Two AAA cells (IEC LR03, up to 10.5 x 44.5 mm) power a toy. They need a holder that a child cannot open from above.

Datum: the holder's lower rim, middle of the plan, mm.

- Cells go in from below, side by side, 11.2 apart, axes at z 5.1, in opposite directions. At y+ the plus end is at x -5.6.
- Contacts are brass U-clips with a 1.36 gap, pushed on to the end walls from below: one 17.2 wide at y-, two 6 wide at y+. They stand 0.9 into the room. Each minus end has a spring of about 3.4 N.
- A reversed cell must not touch a plus contact.
- It stands on two 5.2 posts at x ±18.5, y 0, tops at z 10.5, held by ST2.2 screws from above.
- Its rim rests on the flat frame of a hatch in the toy's lower shell. The hatch's cover, screwed on from below, keeps the cells in.
- Free height to z 22.
- 100,000 a year.

Cells loaded from below make this an upturned box: closed roof, open rim. The room is 22.4 x 49.9 x 10.5 mm. The length holds a cell, the contacts and a spring squeezed by about 2 mm.

The end walls are 1.4 mm thick at the rim, 0.04 mm more than the clips' gap, and draft raises that to about 0.2 mm at the ends of the clips' legs, so the clips stay on. The frame under the rim then shuts them in. Notches 0.75 mm deep in the rim let them sit almost flush.

Beside each plus contact a rib stands about 1.35 mm into the room. A cell's pip reaches past it, but the flat end of a reversed cell stops about 0.45 mm short of the contact. A low rib under the roof parts the cells.

The roof runs out into two ears. A 1.6 mm skirt under each drops over its post and locates the case before the screws go in.

ABS is injection moulded. Walls and notches all draw downward, so there are no slides.

The model, in FreeCAD:

```python
"""Battery case. Open downward, toward the hatch; its rim lies on z = 0. The skirt under each ear drops over a post of the lower shell, where a screw holds it."""

import FreeCAD as App
import Part
from FreeCAD import Vector
from math import radians, tan

WALL = 1.4
DRAFT, RIB_DRAFT = 1.0, 0.6
PLAY = 0.2
LEAD_IN = 0.4
KEEL_Z = 10.2
POST_D = 5.2
CASE_POST, CASE_POST_Z = (18.5, 7), 23.5
PLUS = -1
AAA_PITCH = 11.2
CASE_Z = KEEL_Z + 2 * WALL
CASE_ROOM = (22.4, 49.9, CASE_POST_Z - CASE_Z)
EAR_D, EAR_SKIRT = 8, 1.6
CONTACT_T, CONTACT_R, CONTACT_Z = 0.3, 0.4, CASE_Z + 0.05
DIMPLE_H = 0.6
TERMINAL_W, BRIDGE_W = 6, AAA_PITCH + 6
CASE_DIVIDER = (2.2, 37, 2.6)
GUARD_X, GUARD_PROUD = AAA_PITCH / 2 + 4, 0.5  # a rib beside each plus contact keeps a reversed cell off it
SCREW_D = 2.2


def lean(height, angle=DRAFT):
    return height * tan(radians(angle))


def rectangle(centre, width, length, z):
    x, y = width / 2, length / 2
    corners = [(-x, -y), (x, -y), (x, y), (-x, y), (-x, -y)]
    return Part.makePolygon([Vector(centre[0] + dx, centre[1] + dy, z) for dx, dy in corners])


def block(centre, width, length, height, taper=DRAFT):
    """A drafted block that grows from the middle of its base, downward if its height is negative."""
    inset = 2 * lean(abs(height), taper)
    base = rectangle(centre, width, length, centre[2])
    end = rectangle(centre, width - inset, length - inset, centre[2] + height)
    return Part.makeLoft([base, end], True, True)


def slot(spacing, diameter, z, height):
    x, r = spacing / 2, diameter / 2
    outline = Part.Wire([
        Part.LineSegment(Vector(-x, -r, z), Vector(x, -r, z)).toShape(),
        Part.Arc(Vector(x, -r, z), Vector(x + r, 0, z), Vector(x, r, z)).toShape(),
        Part.LineSegment(Vector(x, r, z), Vector(-x, r, z)).toShape(),
        Part.Arc(Vector(-x, r, z), Vector(-x - r, 0, z), Vector(-x, -r, z)).toShape(),
    ])
    return Part.Face(outline).extrude(Vector(0, 0, height))


width, length, height = CASE_ROOM
notch_z = CONTACT_Z + CONTACT_T + CONTACT_R - CASE_Z
up, down = Vector(0, 0, 1), Vector(0, 0, -1)

outer = [size + 2 * WALL + 2 * lean(height, RIB_DRAFT) for size in (width, length)]
case = block((0, 0, height), *outer, -height, RIB_DRAFT)
case = case.fuse(block((0, 0, height), *outer, WALL))
case = case.fuse(slot(2 * CASE_POST[0], EAR_D + PLAY, height, WALL))

skirt_z = height - EAR_SKIRT
for x in (CASE_POST[0], -CASE_POST[0]):
    top, bottom = Vector(x, 0, height), Vector(x, 0, skirt_z)
    case = case.fuse(Part.makeCone(EAR_D / 2, (EAR_D - 0.1) / 2, EAR_SKIRT, top, down))
    case = case.cut(Part.makeCone((POST_D + PLAY + 0.05) / 2, (POST_D + PLAY) / 2, EAR_SKIRT, bottom, up))
    case = case.cut(Part.makeCone((POST_D + PLAY + 2 * LEAD_IN) / 2, POST_D / 2, 1.5 * LEAD_IN, bottom, up))
    case = case.cut(Part.makeCylinder((SCREW_D + PLAY) / 2, WALL, top, up))

case = case.cut(block((0, 0, 0), width, length, height, RIB_DRAFT))
case = case.fuse(block((0, 0, height), *CASE_DIVIDER[:2], -CASE_DIVIDER[2], 12))
case = case.cut(block((0, -length / 2 - WALL / 2, 0), BRIDGE_W + PLAY, 2 * WALL, notch_z, 0))
for x in (AAA_PITCH / 2, -AAA_PITCH / 2):
    case = case.cut(block((x, length / 2 + WALL / 2, 0), TERMINAL_W + PLAY, 2 * WALL, notch_z, 0))
for side in (1, -1):
    guard = block(
        (side * PLUS * GUARD_X, side * length / 2, height),
        WALL,
        2 * (CONTACT_T + DIMPLE_H + GUARD_PROUD + 0.05),
        notch_z + 1 - height,
        RIB_DRAFT,
    )
    case = case.fuse(guard)

result = case.removeSplitter()
Part.show(result)
```
